- When a vehicle's deck rises, a gap opens between its table and the body cover. This part closes it at one end, so that no hand gets in.
- Datum: the table's flat underside, to which it is fixed.
- Cover: its top lies 93.65 mm below the datum with the deck up, and 13.65 mm with it down. The edge of its opening is 4 mm outside the guard's plane.
- Space below the datum with the deck down: 106 mm, to cables beneath.
- Guards along the sides: inner faces 379 mm apart. Each has a 15 mm flange under the table, turned inward and running into the corner.
- Safety edge: a rubber strip under the table's rim, outside the guard. At one corner its 3 mm lead runs in through the guard's plane, 182 mm from the guard's middle and 4.15 to 7.15 mm below the datum.
- Loads: a leaning hand, and wiping.
- 40 a year.

A plain angle of 1.52 mm 5052 does this: laser-cut, bent once and anodised black.

The leg is 100 mm deep. With the deck fully up it still reaches 6.35 mm below the top of the cover, so no slit opens. With the deck down, 6 mm remains above the cables.

It is 378 mm long and fits between the side guards with 0.5 mm at each end. Their flanges occupy the corners under the table, so this guard's flange is cut away there, 14 mm long at each end. The notch runs 8 mm down the leg, past the bend, which also keeps the bend's ends free. It lets the safety edge's lead through as well, with 0.85 mm to spare below it.

The 15 mm flange has two 4.5 mm holes for M4 screws, 150 mm apart and 10 mm from the guard's outer face.

The model, in build123d:

```python
"""End guard, drawn upside down: the table's underside is z = 0, and the leg stands up from it. Its outer face is x = 0."""

import math
from build123d import *

COVER_SEAM = 196  # from the middle to the cover's edge at each side; the side guards stand 5 inside it
SIDES = (1, -1)  # left, right


def sin(a):
    return math.sin(math.radians(a))


def cos(a):
    return math.cos(math.radians(a))


def walk(start, heading, steps):
    """The edges of a path of straights (a length) and bends (radius, angle; positive to the left)."""
    at, edges = Vector(*start), []
    for step in steps:
        way = Vector(cos(heading), sin(heading))
        if isinstance(step, tuple):
            radius, angle = step
            chord = Vector(cos(heading + angle / 2), sin(heading + angle / 2)) * (2 * radius * abs(sin(angle / 2)))
            edges.append(Edge.make_tangent_arc(at, way, at + chord))
            at, heading = at + chord, heading + angle
        else:
            edges.append(Edge.make_line(at, at + way * step))
            at = at + way * step
    return edges


def beside(steps, offset):
    """The steps of the path that runs offset to the left."""
    return [(s[0] - math.copysign(1, s[1]) * offset, s[1]) if isinstance(s, tuple) else s for s in steps]


def band(start, heading, steps, near, far):
    """The face between two paths, near and far to the left of the given one."""
    a, b = (walk((start[0] - d * sin(heading), start[1] + d * cos(heading)), heading, beside(steps, d)) for d in (near, far))
    face = Face(Wire([*a, Edge.make_line(a[-1] @ 1, b[-1] @ 1), *b, Edge.make_line(a[0] @ 0, b[0] @ 0)]))
    return face if face.normal_at().Z > 0 else -face


def rounded(*corners):
    """A polygon whose corners (x, y) or (x, y, radius) are rounded."""
    with BuildSketch(mode=Mode.PRIVATE) as shape:
        Polygon(*[c[:2] for c in corners], align=None)
        for c in corners:
            if len(c) > 2:
                fillet(shape.vertices().sort_by_distance((*c[:2], 0))[0], c[2])
    face = shape.face()
    return face if face.normal_at().Z > 0 else -face


def angle_path(foot, leg, t, outer_r=None):
    """A bent angle (start, heading, steps, thickness): its foot lies on z = 0, the back of its leg on x = 0."""
    r = outer_r or 2 * t
    return (-foot, 0), 0, [foot - r, (r, 90), leg - r], t


def bent(path, width):
    """A strip that follows a path in x and z."""
    start, heading, steps, t = path
    with BuildPart(mode=Mode.PRIVATE) as strip:
        with BuildSketch(Plane.XZ):
            add(band(start, heading, steps, 0, t))
        extrude(amount=width / 2, both=True)
    return strip.part


def turned(profile):
    """A solid of revolution about z from corners (diameter, z)."""
    with BuildPart(mode=Mode.PRIVATE) as body:
        with BuildSketch(Plane.XZ):
            add(rounded(*[(d / 2, *rest) for d, *rest in profile]))
        revolve(axis=Axis.Z)
    return body.part


def drilled(d, places, z0, z1, sink=0):
    """Holes along z from the mouth at z0 to z1, with a 90 degree countersink of diameter sink."""
    way = math.copysign(1, z1 - z0)
    mouth = [(sink, z0), (d, z0 + way * (sink - d) / 2)] if sink else [(d, z0)]
    hole = turned([(0, z0), *mouth, (d, z1), (0, z1)])
    return [Pos(*at) * hole for at in places]


T_GUARD = 1.52
GUARD_X = COVER_SEAM - 5
GUARD_H = 100
GUARD_FLANGE = 15
GUARD = angle_path(GUARD_FLANGE, GUARD_H, T_GUARD)
END_GUARD_SCREWS = [(-10, y) for y in (-75, 75)]

with BuildPart() as guard:
    add(bent(GUARD, 2 * (GUARD_X - T_GUARD) - 1))
    with Locations(*[(0, s * GUARD_X, 0) for s in SIDES]):  # clear of the side guards' flanges
        Box(3 * GUARD_FLANGE, 2 * GUARD_FLANGE + 2, 16, mode=Mode.SUBTRACT)
    add(drilled(4.5, END_GUARD_SCREWS, 0, T_GUARD), mode=Mode.SUBTRACT)

result = guard.part
```
